A 1.5 mm molybdenum pin must pass through a Kovar cap only 0.35 mm thick, vacuum-tight and firm enough for a contact that pushes on it with 10 N, and this part makes that connection. Measured from the cap's flat top, which is 5 mm across with a 3.3 mm hole, a ceramic well 4 mm across lies below with its floor at 4.5 mm, and a socket comes down to 2.6 mm above. The metal here is at the pin's voltage, with air above and vacuum below in use; a test puts 1.5 bar inside the cap, the joints see bakes at 400 °C, and 8,000 parts are needed a year.

A cap this thin gives the pin almost no joint of its own, so the ferrule adds length. It is turned from Kovar bar, to expand with the cap, and nickel plated for brazing. Shank and bore are cut in one chucking, so they share an axis.

The 1.6 mm bore leaves a 0.05 mm gap a side and runs the full 4.5 mm, three pin diameters. A 10 N push then shears the joint at only 10 / (π × 1.5 × 4.5) = 0.5 MPa.

The 3.2 mm shank fits the cap's hole with 0.05 mm a side. It reaches 3.7 mm down, clear of the well's floor, with 0.4 mm free at its side. A 0.2 mm chamfer leads it in. The crown, 6.5 mm across and 0.8 mm thick, covers the cap's flat, where a foil of filler seals the joint, and stays well below the socket.

CAD program (CadQuery, mm):

```python
"""Ferrule. The flat crown on the cap; its shank gives the pin a long brazed land. It bears on z = 0."""

import cadquery as cq

GAP = 0.05  # for the filler, a side, between pin and bore
FERRULE_D, FERRULE_T, FERRULE_CHAMFER = 6.5, 0.8, 0.15
SHANK_D, SHANK_L, SHANK_CHAMFER = 3.2, 3.7, 0.2
PIN_D = 1.5
PIN_FIT = PIN_D + 2 * GAP  # the ferrule's bore

result = (
    cq.Workplane("XY")
    .circle(FERRULE_D / 2)
    .extrude(FERRULE_T)
    .faces("<Z")
    .workplane()
    .circle(SHANK_D / 2)
    .extrude(SHANK_L)
    .faces(">Z")
    .edges()
    .chamfer(FERRULE_CHAMFER)
    .faces("<Z")
    .edges()
    .chamfer(SHANK_CHAMFER)
    .faces(">Z")
    .workplane()
    .hole(PIN_FIT)
)
```
